- Closes the vane chamber of an air gripper, carries the shaft's rear end and lets air in. Depths run rearward from the housing joint.
- Front housing: 33 mm H7 bore, open for 1.5 mm ahead of the joint; three M4 threads on a 43 mm circle at 90, 210 and 330 degrees; 3 mm dowel at (21.5, 0); a 34 x 1 O-ring seals the joint.
- Shaft: 8.5 x 1.5 O-ring in an 8.6 mm groove at -0.3 to 1.7 mm; floating bearing 5 x 11 x 5 at 3.1 to 8.1 mm.
- Stopper pegs, 3.8 x 2 mm, at (±12.1, 0) on the chamber's end face.
- Customer's flange at 22 mm, which feeds the air ports itself: 16 mm socket, M5 screws on a 43 mm circle at 30, 150 and 270 degrees.
- Without the flange, M5 air fittings at (±7, 15.5), and the gripper is held by a side face of the front housing; 0.6 MPa. The swing must be braked.
- 1,000 a year.

The bearing here must line up with one in the other housing. I turn a spigot, the seal bore and the bearing seat in one chucking, so the spigot, a p6 fit in the chamber, sets the alignment and closes the corner. The dowel then only clocks the body, and stands in a slot 4 mm long.

The material is 6061-T6, hard anodised, with the spigot's face polished because the vane's seal rubs on it. The O-ring runs in an 11.2 mm bore behind a 20 degree cone.

Each M5 port ends in a 0.8 mm hole, which throttles the air and brakes the swing. The bearing pocket is blind. Air leaking past the seal could push the shaft forward with 0.6 x 98 = 59 N, so a 2.5 mm hole vents the pocket into a bolt notch. The notches are 5 mm deep and sink the 4 mm bolt heads below the flange face. A 2 mm boss fits the socket.

The model, in CadQuery:

```python
"""Rear body. Its spigot centres it and closes the vane chamber; it has the blind bearing pocket, the ports and the rear mounting face."""

import cadquery as cq
from math import atan2, cos, degrees, radians, sin, tan

JOINT_S = 48
REAR_S = 70
LEAD_IN = 0.3
SEAL_LEAD_ANGLE = 20  # the shaft seals enter over cones of this angle
SEAL_SLOPE = tan(radians(SEAL_LEAD_ANGLE))
DRILL_POINT = 118
TAP_DRILL = {2: 1.6, 3: 2.5, 4: 3.3, 5: 4.2}
REAM_ROOM = 0.5
M4_CLEAR = 4.5
SWING = 120
BODY_D = 50
REAR_L = REAR_S - JOINT_S
RIM_CHAMFER = 0.5
BOSS_D, BOSS_H = 15.98, 2  # centring boss 16 h9
BOLT_CIRCLE, BOLT_ANGLES, NOTCH_W, NOTCH_DEPTH = 43, (90, 210, 330), 8, 5
MOUNT_ANGLES = (30, 150, 270)  # 3 x M5 on the bolt circle, for a flange that feeds the ports itself; with fittings in the ports, a side face of the front housing is used
MOUNT_TAP = (5, 10, 12.5)  # M5 mounting threads, 10 deep
PORT_X, PORT_Y, PORT_TAP = 7, 15.5, (5, 5.5, 19)  # M5 x 0.8 air ports
ORIFICE_D, ORIFICE_R = 0.8, 15.4  # a fixed throttle in each port brakes the swing
JOINT_GROOVE_D = 35.5
JOINT_GROOVE_W = 1.5
JOINT_GROOVE_DEPTH = 0.8
DOWEL_D, DOWEL_L, DOWEL_FIT = 3, 10, 0.02  # ISO 2338 m6; pressed into the front housing; the slot here is wider than 3 by the fit
DOWEL_SLOT_L = 4  # a dowel that only clocks stands in a slot
SPIGOT_L, SPIGOT_TIGHT = 1.5, 0.03  # the bolts draw the rear body's spigot into the chamber's bore, H7/p6, which centres it and shuts the corner
VENT_D, VENT_BORE, VENT_S = 2.5, 4, 67.5  # the rear bearing's pocket breathes into a bolt notch
CHAMBER_D = 33
CHAMBER_END_S = JOINT_S - SPIGOT_L  # the chamber is a plain cylinder with sharp corners from its floor to the spigot
VANE_T = 8
GLAND_W = 2
GLAND_H = 1.3
REAR_GROOVE_D = 8.6
REAR_LEAD_L = 1.2
REAR_COLLAR_L = 1
REAR_GLAND_D = REAR_GROOVE_D + 2 * GLAND_H
REAR_BEARING = (5, 11, 5, 6.9)
SEAT_LOOSE = 0.01
BEARING_FLOAT = 0.3
REAR_SHOULDER_L = 0.4
RELIEF_D = 9
RELIEF_DEPTH = 1
REAR_GROOVE_S = CHAMBER_END_S + REAR_LEAD_L
REAR_BEARING_S = REAR_GROOVE_S + GLAND_W + REAR_COLLAR_L + REAR_SHOULDER_L
STOP_T = 4.2
PEG_ALONG = 10.5
PEG_HOLE_D = 4
PEG_HOLE_DEPTH = 2.5


def polar(r, angle):
    return r * cos(radians(angle)), r * sin(radians(angle))


def beside_vane(along, across, side=1):
    """A place in the chamber, measured along and across the vane as it lies on its stop."""
    c, s = polar(1, SWING / 2)
    return side * (along * s + across * c), across * s - along * c


BOLTS = [polar(BOLT_CIRCLE / 2, a) for a in BOLT_ANGLES]
MOUNTS = [polar(BOLT_CIRCLE / 2, a) for a in MOUNT_ANGLES]
PORTS = [(side * PORT_X, PORT_Y) for side in (-1, 1)]
ORIFICES = [polar(ORIFICE_R, degrees(atan2(y, x))) for x, y in PORTS]
PEGS = [beside_vane(PEG_ALONG, (VANE_T + STOP_T) / 2, side) for side in (-1, 1)]
HOUSING_DOWEL = (BOLT_CIRCLE / 2, 0)


def turned(points):
    """A turned shape, from the (radius, z) corners of its half section."""
    return cq.Workplane("XZ").polyline(points).close().revolve(360, (0, 0, 0), (0, 1, 0))


def drilled_hole(d, depth, pilot_d, pilot_depth, chamfer=LEAD_IN, pointed=True):
    """A tapped or reamed blind hole below z = 0: countersunk mouth, full size to depth, then what the drill leaves."""
    point = pilot_d / 2 / tan(radians(DRILL_POINT / 2)) if pointed else 0
    return turned([(0, 0), (d / 2 + chamfer, 0), (d / 2, -chamfer), (d / 2, -depth), (pilot_d / 2, -depth),
                   (pilot_d / 2, -pilot_depth), (0, -pilot_depth - point)])


def tapped(d, depth, drilled, pointed=True):
    return drilled_hole(d, depth, TAP_DRILL[d], drilled, pointed=pointed)


def dowel_slot(depth):
    """It fits a dowel across and leaves it free along X."""
    return cq.Workplane("XY").slot2D(DOWEL_SLOT_L, DOWEL_D + DOWEL_FIT).extrude(depth)


REAR_SEAT_R = (REAR_BEARING[1] + SEAT_LOOSE) / 2
SPIGOT_R = (CHAMBER_D + SPIGOT_TIGHT) / 2
REAR_SEAT_Z, REAR_GLAND_Z = REAR_BEARING_S + REAR_BEARING[2] + BEARING_FLOAT - JOINT_S, REAR_BEARING_S - REAR_SHOULDER_L - JOINT_S
REAR_BORE = [(REAR_GLAND_D / 2 + REAR_LEAD_L * SEAL_SLOPE, -SPIGOT_L), (REAR_GLAND_D / 2, REAR_LEAD_L - SPIGOT_L), (REAR_GLAND_D / 2, REAR_GLAND_Z),
             (REAR_SEAT_R, REAR_GLAND_Z + LEAD_IN), (REAR_SEAT_R, REAR_SEAT_Z), (RELIEF_D / 2, REAR_SEAT_Z)]
REAR_FRONT = [(SPIGOT_R, -SPIGOT_L), (SPIGOT_R, 0), (BODY_D / 2 - LEAD_IN, 0), (BODY_D / 2, LEAD_IN)]
REAR_OUTSIDE = [(BOSS_D / 2 - LEAD_IN, REAR_L + BOSS_H), (BOSS_D / 2, REAR_L + BOSS_H - LEAD_IN), (BOSS_D / 2, REAR_L),
                (BODY_D / 2 - RIM_CHAMFER, REAR_L), (BODY_D / 2, REAR_L - RIM_CHAMFER)]
VENT_Z, VENT_L = VENT_S - JOINT_S, BOLT_CIRCLE / 2

body = turned([*REAR_BORE, (RELIEF_D / 2, REAR_SEAT_Z + RELIEF_DEPTH), (0, REAR_SEAT_Z + RELIEF_DEPTH), (0, REAR_L + BOSS_H),
               *REAR_OUTSIDE, *REAR_FRONT[::-1]])

notches = (
    cq.Workplane("XY", origin=(0, 0, REAR_L))
    .polarArray(BOLT_CIRCLE / 2 + NOTCH_W / 2, BOLT_ANGLES[0], 360, len(BOLTS))
    .slot2D(2 * NOTCH_W, NOTCH_W)
    .extrude(-NOTCH_DEPTH)
)
bolt_holes = cq.Workplane("XY").pushPoints(BOLTS).circle(M4_CLEAR / 2).extrude(REAR_L, both=True)
body = body.cut(notches).cut(bolt_holes)

for x, y in MOUNTS:
    body = body.cut(tapped(*MOUNT_TAP).translate((x, y, REAR_L)))
for x, y in PORTS:
    body = body.cut(tapped(*PORT_TAP, pointed=False).translate((x, y, REAR_L)))

spigot_face = cq.Workplane("XY", origin=(0, 0, -SPIGOT_L))
orifices = spigot_face.pushPoints(ORIFICES).circle(ORIFICE_D / 2).extrude(SPIGOT_L + REAR_L - PORT_TAP[2])
peg_holes = spigot_face.pushPoints(PEGS).circle(PEG_HOLE_D / 2).extrude(PEG_HOLE_DEPTH)
body = body.cut(orifices).cut(peg_holes)

vent_bore = cq.Workplane("XY").circle(VENT_BORE / 2).extrude(VENT_Z + VENT_BORE / 2)
vent = cq.Workplane("XZ", origin=(0, VENT_L, VENT_Z)).circle(VENT_D / 2).extrude(VENT_L)
body = body.cut(vent_bore).cut(vent)

body = body.cut(dowel_slot(DOWEL_L / 2 + REAM_ROOM).translate((*HOUSING_DOWEL, 0)))

joint_groove = (
    cq.Workplane("XY")
    .circle((JOINT_GROOVE_D + JOINT_GROOVE_W) / 2)
    .circle((JOINT_GROOVE_D - JOINT_GROOVE_W) / 2)
    .extrude(JOINT_GROOVE_DEPTH, both=True)
)
result = body.cut(joint_groove)
```
